This pad holds a 300 ±0.2 mm wafer, 0.775 mm thick, by its rim on a turning chuck. Two fixed pads set the centre; a moving claw presses the wafer against them.

Radii count from the spindle's axis. Height zero is the wafer's underside at radius 150, where its edge must stop.

- Arm: a flat 5.5 mm wide at height -5.5, from radius 138.5 to 145. At its inner end a step rises 1.2 mm. At radius 141.7 it has a socket 4.04 mm across and 1.6 mm deep, then a 2.4 mm hole through the last 1.4 mm, open from below.
- Above: a 4 mm robot hand passes under another wafer at height 11.6.
- At full lift a sensor head hangs at height 5.

The pad carries 4.2 N outward and 0.42 N down. Wafers arrive up to 1 mm off centre. Touch them only within 2 mm of the edge. Class 3 clean air, alcohol wiping, replaceable on the machine. 600 a year.

PEEK is softer than silicon, so the pad wears and not the wafer, and alcohol does not harm it. At 600 a year it is milled from plate, with no mould.

The seat falls 4° inward. Two millimetres in from the edge it is already 2 x tan 4° = 0.14 mm below the wafer, so contact stays at the rim. An upright wall at radius 150, 0.7 mm high, stops the wafer at mid-thickness, 0.39 mm up. Above it a lead-in 1.5 mm wide, at 65°, catches a wafer that is 1 mm off and lets it slide down.

The pad's top is at 3.9 mm, which leaves 7.7 mm for the 4 mm hand.

A 4 mm boss centres the pad in the arm's socket, and its square root against the step keeps it from turning. The boss also lengthens the M2 thread, so a screw from below gets 4 mm of hold and no head faces the wafer. At the overhang's root the bending stress is (4.2 x 1.9 + 0.42 x 5) / 4.4 = 2.3 MPa.

The model, in CadQuery:

```python
"""Rim pad. Along x, about its screw; z = 0 on the arm's flat, at height -5.5.

Names that end in _Z are heights over the machine's floor; SEAT_Z is the brief's height zero.
"""

import math
import cadquery as cq

WAFER_R = 150  # SEMI M1 wafer, 300 x 0.775
SEAT_Z = 175.5
RAMP = math.tan(math.radians(4))
PAD_THREAD = (2, 4.7)
PAD_LIP, PAD_WALL_H, PAD_CHAMFER = 2.5, 0.7, 1.5
PAD_LEAD_IN = (1.5, 3.2)
PAD_TOP_Z = SEAT_Z + PAD_WALL_H + PAD_LEAD_IN[1]
PAD_BOSS = (4, 1.4)
PAD_BELLY = (2.7, 2, 0.5)  # under the wafer's seat: at the heel, the lead-in and the tip
PAD_W = 4.8
PAD_ROOT = 138.5
PAD_SCREW_R = 141.7
PAD_HEEL = 145
PAD_Z = 170
PITCH = {1.6: 0.35, 2: 0.4, 2.5: 0.45, 3: 0.5, 4: 0.7, 6: 1}


def about(points, origin):
    return [(a - origin[0], b - origin[1]) for a, b in points]


def tap(body, z, m, depth):
    """A blind thread; the tap drill runs two pitches further."""
    start = cq.Workplane("XY", origin=(0, 0, z))
    thread = start.circle(m / 2).extrude(depth)
    drill = start.circle((m - PITCH[m]) / 2).extrude(depth + 2 * PITCH[m])
    return body.cut(thread).cut(drill)


def pad_ramp(root, wall):
    """The ends of a pad's ramp as (radius, z), from the wall down."""
    return [(r, SEAT_Z - RAMP * (WAFER_R - r)) for r in (wall, root + PAD_CHAMFER)]


def pad_side(root, heel, wall, foot, wall_h):
    """A rim pad's side as (radius, z): the foot from root to heel, the lip with its lead-in and wall, and the ramp."""
    tip, mouth, ramp = wall + PAD_LIP, wall + PAD_LEAD_IN[0], pad_ramp(root, wall)
    belly = [(r, SEAT_Z - drop) for r, drop in zip((heel, mouth, tip), PAD_BELLY)]
    return [(root, foot), (heel, foot), *belly, (tip, PAD_TOP_Z), (mouth, PAD_TOP_Z), (wall, SEAT_Z + wall_h), *ramp, (root, ramp[1][1] - PAD_CHAMFER)]


side = about(pad_side(PAD_ROOT, PAD_HEEL, WAFER_R, PAD_Z, PAD_WALL_H), (PAD_SCREW_R, PAD_Z))
pad = cq.Workplane("XZ").polyline(side).close().extrude(PAD_W / 2, both=True)

# locates the pad in the arm and lengthens its thread
boss = cq.Workplane("XY").circle(PAD_BOSS[0] / 2).extrude(-PAD_BOSS[1])
pad = pad.union(boss)

result = tap(pad, -PAD_BOSS[1], *PAD_THREAD)
```
